Please draw the mount for the travel motor of a small cart. It stands on a flat sheet floor, is fixed from above, and lets the motor shift about 2 mm each way to tighten the belt.

Datums are the floor and the motor's front face. The gearbox is 42 mm round, with a 25 mm boss 2.5 mm high and four M4 threads on a 35 mm circle. Its shaft lies 33 mm above the floor. The belt runs 14 mm in front of the face, toward an axle 76 mm along the floor and 32 mm higher. The axle's pulley is 82 mm across and starts 4.5 mm in front of the motor's face; its 40 mm hub reaches back past that face.

The belt pulls with 255 N at most. The motor weighs 0.9 kg, centred 75 mm behind its face. Ten a year, in damp air.

Most of the belt's pull lies in the plane of an upright plate across the shaft, where a sheet is stiff. What bends the plate is the motor's weight and the pull's upward part: 9 x 75 + 98 x 14 = 2.0 N m. Across 84 mm of 2.66 mm sheet that gives about 21 MPa, and the level pull adds 17 in shear: little for S235. The sheet also leaves 1.8 mm to the axle's pulley.

The piece is laser-cut, bent once and zinc plated against the damp. The upright rises to 59 mm, with a 25.3 mm hole for the boss and four 4.5 mm holes round it.

The foot runs 46 mm back under the gearbox. Its four slots stand 31 mm to each side of the shaft, so a key passes the 42 mm gearbox from above. They are 9.5 mm long and 4.5 mm wide, which lets the motor move 2.5 mm each way along the belt.

The model, in FreeCAD:

```python
"""Motor angle. Its foot lies on z = 0, and the motor seats on x = 0 from the foot's side."""

import math
import FreeCAD as App
import Part
from FreeCAD import Vector

RAIL_TOP = 100
CART_H = 130
TYRE_D = 114.4
TYRE_SQUASH = 0.2
AXLE_Z = RAIL_TOP + TYRE_D / 2 - TYRE_SQUASH
UNDER = AXLE_Z - CART_H / 2
TRAVEL_Z = 125
TRAVEL_PCD = 35
TRAVEL_BOSS = 25
ANGLE_T, ANGLE_W, ANGLE_FOOT, ANGLE_TOP, ANGLE_SLOT, ANGLE_SCREWS = 2.66, 84, 46, 26, 9.5, [(x, y) for x in (-14, -36) for y in (-31, 31)]  # beside the gearbox
CLEAR = {1.6: 1.8, 2: 2.4, 3: 3.4, 4: 4.5, 5: 5.5, 6: 6.6, 8: 9}
PX = Vector(1, 0, 0)


def polar(r, count, start=0):
    return [(r * math.cos(math.radians(start + k * 360 / count)), r * math.sin(math.radians(start + k * 360 / count))) for k in range(count)]


def bore(d, depth, y, z):
    return Part.makeCylinder(d / 2, depth, Vector(0, y, z), PX)


def slot(length, d, x, y):
    """The face of a slot along y, on z = 0."""
    r, h = d / 2, (length - d) / 2
    a, b = Vector(x + r, y - h, 0), Vector(x + r, y + h, 0)
    c, e = Vector(x - r, y + h, 0), Vector(x - r, y - h, 0)
    return Part.Face(Part.Wire([
        Part.LineSegment(a, b).toShape(),
        Part.Arc(b, Vector(x, y + h + r, 0), c).toShape(),
        Part.LineSegment(c, e).toShape(),
        Part.Arc(e, Vector(x, y - h - r, 0), a).toShape(),
    ]))


def side_point(x, z):
    return Vector(x, -ANGLE_W / 2, z)


def bend_middle(r):
    """The middle of a bend's arc; both bends share one centre."""
    return side_point(-ANGLE_T + r * math.sqrt(0.5), 2 * ANGLE_T - r * math.sqrt(0.5))


high = TRAVEL_Z - UNDER

outer_start, outer_end = side_point(-ANGLE_T, 0), side_point(ANGLE_T, 2 * ANGLE_T)
inner_start, inner_end = side_point(0, 2 * ANGLE_T), side_point(-ANGLE_T, ANGLE_T)
top_outer, top_inner = side_point(ANGLE_T, high + ANGLE_TOP), side_point(0, high + ANGLE_TOP)
foot_top, foot_bottom = side_point(-ANGLE_FOOT, ANGLE_T), side_point(-ANGLE_FOOT, 0)
side = Part.Wire([
    Part.LineSegment(foot_bottom, outer_start).toShape(),
    Part.Arc(outer_start, bend_middle(2 * ANGLE_T), outer_end).toShape(),
    Part.LineSegment(outer_end, top_outer).toShape(),
    Part.LineSegment(top_outer, top_inner).toShape(),
    Part.LineSegment(top_inner, inner_start).toShape(),
    Part.Arc(inner_start, bend_middle(ANGLE_T), inner_end).toShape(),
    Part.LineSegment(inner_end, foot_top).toShape(),
    Part.LineSegment(foot_top, foot_bottom).toShape(),
])
part = Part.Face(side).extrude(Vector(0, ANGLE_W, 0))

cuts = [bore(TRAVEL_BOSS + 0.3, ANGLE_T, 0, high)]
cuts += [bore(CLEAR[4], ANGLE_T, y, high + z) for y, z in polar(TRAVEL_PCD / 2, 4, 45)]
cuts += [slot(ANGLE_SLOT, CLEAR[4], x, y).extrude(Vector(0, 0, ANGLE_T)) for x, y in ANGLE_SCREWS]  # the slots tighten the belt

result = part.cut(cuts)
Part.show(result)
```
